Design the rear cover of a robot's torso; 150 a year, painted. Heights are above the hip axis, depths behind it.

- The chest cover meets it at depth 0. Half widths there: 90 mm at height 143, 100 at 150, 107 at 165, 120 at 213, 133 at 280 to 296, 130 at 417, 127 at 467, 72 at 485.
- Frame: a plate with its rear face at depth 52 and M3 threads at ±42 / 175 and ±76 / 305.
- Both covers grip a waist ring (neck 148 mm across, 4.4 high, lip 151) at the bottom and a collar (neck 112 mm) at the top.
- The arms turn at height 405 and need 116 mm openings. The edge toward each arm's panel curves through 125 / 296, 113 / 378 and 119 / 452.
- A computer blows out through a 54 mm outlet at height 298.
- A stop button for a 22 mm hole, 40 mm deep, must be easy to hit.

Stay within 115 mm depth.

A shell of this size is slow to print and shows every layer, and 150 a year will carry a mould. So it is ABS with a wall of about 2.6 mm, moulded and painted. As drawn, the wall thickens toward the waist and the shoulders, to 4.2 mm at the back near height 465, and can sink there under the paint. Its inside must be cut back to leave 3 mm at most before the mould is made. The tool should open straight to the rear: between 150 and 467 the sides lean by at least 1.7°, and the armholes' ledges by 3°, where the mould's halves shut on each other. Top, bottom and the edge at the waist lean by 1°, but the shoulders above 467 by only 0.7°. Smooth ABS still lets go there if the tool is polished along the draw.

Four posts reach in to the frame at depth 52. They are hollow, so that short M3 screws sit at the bottom on 2.5 mm of plastic. They draft by only 0.6°, which keeps their roots slim and sink marks on the paint side small.

At waist and neck, half openings close round ring and collar, so these need no screws.

The stop button sits at height 385, on the flat of the back at depth 100, where its 40 mm body still clears the frame's plate. Four slots of 60 × 4 mm from 304 to 334 let the computer's air out, and three at 180 to 200 serve the lower torso.

CAD program (CadQuery, mm):

```python
"""Back shell."""

import math
from functools import cache
import cadquery as cq

SHOULDER_Z = 405
METRIC = {3: (0.5, 3.4, 6, 5.5, 2.5)}
WALL = 2.5
SEAM = 0.3
DRAFT = 1
SLOPE = math.tan(math.radians(DRAFT))  # the cover's top and bottom lean by it
SHUT_OFF = 3  # degrees: the least at which a mould's halves shut on each other across an opening
SHUT_SLOPE = math.tan(math.radians(SHUT_OFF))  # the armholes' ledges lean by it
POST_DRAFT = 0.6  # degrees, of the torso shells' long screw posts, whose roots stay slim
COVE, ROOT_COVE = 1.5, 1  # radii inside the moulded covers: between two walls, and at the root of a post or a seat
TORSO = [(143, 72, 76, 88, 52, 76), (150, 80, 85, 98, 58, 82), (165, 84, 92, 105, 61, 86), (213, 90, 104, 118, 64, 92), (280, 57, 121, 131, 66, 99),
         (296, 50, 124, 131, 66, 100), (417, 50, 112, 128, 66, 100), (450, 68, 91, 126, 64, 88), (467, 77, 74, 125, 54, 76), (485, 42, 66, 70, 38, 66)]
ARMHOLE, ARMHOLE_R, TORSO_CROWN = [(125, 296), (113, 378), (119, 452)], 58, 2  # the sides rise to the seam, for draft
WAIST_RING, COLLAR = (79, 74, 127), (63, 56, 497)  # outside radius, radius of the neck that the shells grip, far face
SPINE_Y = 48
SPINE_T = 4
BACK_SCREWS = [(x * s, z) for x, z in ((42, 175), (76, 305)) for s in (-1, 1)]
STOP_Z = 385
STOP_Y = TORSO[6][5]
BACK_GRIP = 2.5
RING_GROOVE = WALL + 1.5
POST_Y = SPINE_Y + SPINE_T


def rod(d, z0, z1):
    """A cylinder from z0 to z1."""
    return cq.Workplane("XY", origin=(0, 0, z0)).circle(d / 2).extrude(z1 - z0)


def block(x0, x1, y0, y1, z0, z1):
    return cq.Workplane("XY").box(x1 - x0, y1 - y0, z1 - z0, centered=False).translate((x0, y0, z0))


def outline(points):
    """A polygon; a third number rounds that corner."""
    face = cq.Face.makeFromWires(cq.Wire.makePolygon([cq.Vector(p[0], p[1], 0) for p in points], close=True))
    for x, y, *own in points:
        if own and own[0]:
            corner = min(face.Vertices(), key=lambda v: math.hypot(v.X - x, v.Y - y))
            face = face.fillet2D(own[0], [corner])
    return face


def both_sides(points):
    """The right half of an outline, from the bottom up, and its mirror image."""
    return [*points, *[(-p[0], *p[1:]) for p in points[::-1]]]


def beyond(z, side, slope=SLOPE):
    """All that lies above (1) or below (-1) a drafted top or bottom."""
    rise = side * 150 * slope
    points = [(-150, z + rise), (150, z - rise), (150, z + side * 100), (-150, z + side * 100)]
    return cq.Workplane("YZ").polyline(points).close().extrude(250, both=True)


@cache
def torso_body(wall):
    """The torso's faceted skin, or with wall its room."""
    sections = []
    for k, (z, facet, front, half, side, back) in enumerate(TORSO):
        w = wall * (1.5 if k in (0, 1, 7, 8) else 1.05)
        rise = wall * {0: 1, 8: -0.8, 9: -1}.get(k, 0)
        points = both_sides([(facet - w / 3, w - front, 10), (half - w, w / 2 - side, 14 - wall), (half - w + TORSO_CROWN, 0, 0), (half - w, side - w / 2, 14 - wall), (0.6 * half - w / 3, back - w, 25 - wall)])
        sections.append(outline(points).outerWire().moved(cq.Location((0, 0, z + rise))))
    return cq.Workplane(obj=cq.Solid.makeLoft(sections, True))


def cones(d, y0, y1):
    """Drafted posts or cores, d across at y0, that widen toward y1."""
    cone = cq.Solid.makeCone(d / 2, d / 2 + (y1 - y0) * math.tan(math.radians(POST_DRAFT)), y1 - y0,
                             cq.Vector(0, y0, 0), cq.Vector(0, 1, 0))
    return cq.Workplane("XY").newObject([cone.moved(cq.Location((x, 0, z))) for x, z in BACK_SCREWS])


def shoulder_cove():
    """What rounds the room's corner under a shoulder; it runs out where the side turns to the rear."""
    seam = sorted((v for v in torso_body(WALL).vertices().vals() if v.X > 0 and abs(v.Y) < SEAM), key=lambda v: v.Z)
    low, corner, high = [(v.X + 0.1, v.Z + 0.1) for v in seam[-3:]]
    profile = outline([low, (*corner, 2 * COVE), high, (150, high[1]), (150, low[1])])
    profile = profile.moved(cq.Location(cq.Plane.named("XZ")))
    way = cq.Vector(-TORSO_CROWN, TORSO[-2][4] - WALL, 0).normalized() * 70
    cove = cq.Workplane(obj=cq.Solid.extrudeLinear(profile, way))
    return cove.intersect(block(corner[0] - 2 * COVE, 150, -70, 70, corner[1] - 2 * COVE, 600))


def torso_half(wall):
    """The skin or the room, its top and bottom drafted."""
    half = torso_body(wall)
    for z, side in ((TORSO[0][0] + wall, -1), (TORSO[-1][0] - wall, 1)):
        half = half.cut(beyond(z - side * 0.01, side))
    return half


def back_skin():
    return torso_half(0).cut(cones(METRIC[3][2] + 0.4, POST_Y + BACK_GRIP, POST_Y + 80))


def back_room(d):
    """The room of the shell, less its posts. Its corners at the neck, the shoulders and the waist are round."""
    room = torso_half(WALL).intersect(block(-300, 300, SEAM / 4, 300, 0, 600))
    room = room.faces(">Z").edges().filter(lambda e: e.Center().y > SEAM).fillet(COVE)
    room = room.edges().filter(lambda e: abs(e.Center().z - TORSO[1][0]) < 0.01 and e.Center().y > SEAM).fillet(2 * COVE)
    room = room.faces("<Z").edges().filter(lambda e: e.Center().y > SEAM).fillet(COVE)
    cove = shoulder_cove()
    room = room.cut(cove).cut(cove.mirror("YZ"))
    room = room.cut(cones(d, POST_Y, POST_Y + 80))

    def at_root(edge):
        c = edge.Center()
        return c.y > POST_Y + d and any(math.dist((c.x, c.z), p) < d for p in BACK_SCREWS)

    return room.faces("%CONE").edges("not %LINE").filter(at_root).fillet(ROOT_COVE)


def arm_openings():
    """What the two armholes take out of the shell."""
    low, middle, high = ARMHOLE
    near = (
        cq.Workplane("XZ")
        .moveTo(*low)
        .threePointArc(middle, high)
        .lineTo(200, high[1])
        .lineTo(200, low[1])
        .close()
        .val()
    )
    far = near.offset2D(-130 * SLOPE)[0].moved(cq.Location((0, 130, 0)))
    opening = cq.Workplane(obj=cq.Solid.makeLoft([near, far]))
    openings = opening.union(opening.mirror("YZ"))
    for (_, z), side in ((low, -1), (high, 1)):
        openings = openings.cut(beyond(z, side, SHUT_SLOPE))
    return openings.union(cq.Workplane("YZ").center(0, SHOULDER_Z).circle(ARMHOLE_R).extrude(150, both=True))


shell = (
    back_skin()
    .cut(back_room(10))
    .intersect(block(-300, 300, SEAM / 2, 300, -300, 600))
    .cut(arm_openings())
    .cut(rod(2 * WAIST_RING[1] + SEAM, TORSO[0][0] - 1, TORSO[0][0] + RING_GROOVE))
    .cut(rod(2 * WAIST_RING[1] + 3 + SEAM, TORSO[0][0] + RING_GROOVE, TORSO[0][0] + RING_GROOVE + 2.8))
    .cut(rod(2 * COLLAR[1] + SEAM, TORSO[-1][0] - 3 * WALL, TORSO[-1][0] + 1))
)
shell = shell.cut(
    cq.Workplane("XZ", origin=(0, POST_Y, 0)).pushPoints(BACK_SCREWS).circle(METRIC[3][1] / 2).extrude(-BACK_GRIP)
)
shell = shell.cut(cq.Workplane("XZ", origin=(0, STOP_Y, 0)).center(0, STOP_Z).circle(22.3 / 2).extrude(10, both=True))
shell = shell.cut(
    cq.Workplane("XZ", origin=(0, 60, 0))
    .pushPoints([(0, z) for z in (180, 190, 200, 304, 314, 324, 334)])
    .slot2D(60, 4)
    .extrude(-70)
)

result = shell
```
